Change gears on our hobbing machine run on adjustable arms, and each position needs a fixed axle that a fitter can move and remove with a spanner. There are five per machine, so 600 a year.

Heights are from the arm's face. A loose washer, 36 mm across and 4.9 mm thick with a 10.5 mm hole, lies on it. Under the face, a T-nut with M10 thread fills 1 to 15 mm; the slot's floor is at 16 mm. A bronze sleeve with an 18 mm bore turns on the axle from 5 to 49 mm. Gears with 25 mm bores slip over the sleeve, end at 49 mm, and must not wander off.

The gears push sideways with up to 500 N, 39 mm up, at up to about 700 rpm. Grease comes daily through an M10x1 nipple, 12 mm tall, from the outer end. A door closes at 80 mm.

One turned piece serves as axle, clamp and grease channel. The journal is 17.95 mm, for 0.05 mm of running play, and 44.3 mm long, so the 44 mm sleeve has 0.3 mm of end play. A 36 mm head keeps sleeve and gears on. Its 17 mm square takes the spanner, and with the nipple everything ends at 75 mm, inside the door.

The M10 end screws 15 mm into the arm, just short of the slot's floor, and pulls the shoulder onto the washer. Tightened to 12 kN, its 7.7 mm neck bears 258 MPa of pull, and about 330 MPa with the twist of tightening. Normalised C45 of this size yields at 305 MPa, so the bar must be quenched and tempered, for 430 MPa. The shoulder bears on a ring, 18 mm across outside and 10.5 mm inside, so the joint would open at about 12,000 x (18² + 10.5²) / (8 x 18) = 36 N m; the gears tilt it with 500 x 34 = 17 N m.

Grease runs down a 4 mm hole and out through a 3 mm cross hole into a groove at the middle of the sleeve, so it spreads both ways.

C45 can be induction hardened on the journal, which is then ground, so that the bronze wears first. A grinding wheel can't reach into the corner where the journal meets the head. It would leave a fillet of about 0.5 mm, more than the sleeve's 0.3 mm of end play, and the sleeve's edge would ride on it. So a relief 2 mm wide and 0.3 mm deep is turned there first, which costs the sleeve at most 2 mm of its 44 mm of bearing.

CAD program (CadQuery, mm):

```python
"""Gear stud. Screws into its T-nut and clamps a washer on the swing arm; grease goes from a nipple in its end to a groove round its journal, at the middle of the sleeve."""

import cadquery as cq

RUN = 0.05
NIPPLE_D = 10


def steps(start, *rows, edge=0.0):
    """The profile of a stepped shaft; each row is (where the step ends, its diameter). edge chamfers both ends."""
    side, z = [], start
    for end, d in rows:
        side += [(d / 2, z), (d / 2, end)]
        z = end
    if edge:
        (r0, _), (r1, _) = side[0], side[-1]
        side = [(r0 - edge, start), (r0, start + edge), *side[1:-1], (r1, z - edge), (r1 - edge, z)]
    return [(0, start), *side, (0, z)]


STUD_WASHER_T = 4.9
STUD_L = 49.2
STUD_HEAD, STUD_SQUARE, STUD_THREAD_L = 14, (17, (0, 8)), 15      # along a stud from its outer end
STUD_JOURNAL = (STUD_HEAD, STUD_HEAD + STUD_L - STUD_WASHER_T)
STUD_NIPPLE_L, STUD_GREASE_Z, STUD_GREASE_D = (8, 13), 36, (4, 3)      # the nipple's thread and its core; the passage along the stud, and across it
STUD_RELIEF = (2, 0.3)      # width and depth; the wheel that grinds the journal runs out into it at the head

shoulder, journal = STUD_JOURNAL[1], 18 - RUN
flats, (_, square_l) = STUD_SQUARE

stud = (
    cq.Workplane("XZ")
    .polyline(steps(0, (square_l, 22), (STUD_HEAD, 36), (STUD_HEAD + STUD_RELIEF[0], journal - 2 * STUD_RELIEF[1]),
                    (STUD_GREASE_Z - 2, journal), (STUD_GREASE_Z + 2, 16.5), (shoulder, journal), (shoulder + 2.7, 7.7),
                    (shoulder + STUD_WASHER_T + STUD_THREAD_L, 10), edge=0.6))
    .close()
    .revolve(360, (0, 0, 0), (0, 1, 0))
)

# The square for the spanner, on the stud's outer end.
stud = stud.cut(cq.Workplane("XY").rect(2 * flats, 2 * flats).rect(flats, flats).extrude(square_l))

for d, length in (
    (NIPPLE_D, STUD_NIPPLE_L[0]),
    (NIPPLE_D - 1, STUD_NIPPLE_L[1]),
    (STUD_GREASE_D[0], STUD_GREASE_Z + 2),
):
    stud = stud.cut(cq.Workplane("XY").circle(d / 2).extrude(length))

result = stud.cut(
    cq.Workplane("YZ", origin=(0, 0, STUD_GREASE_Z)).circle(STUD_GREASE_D[1] / 2).extrude(journal)
)
```
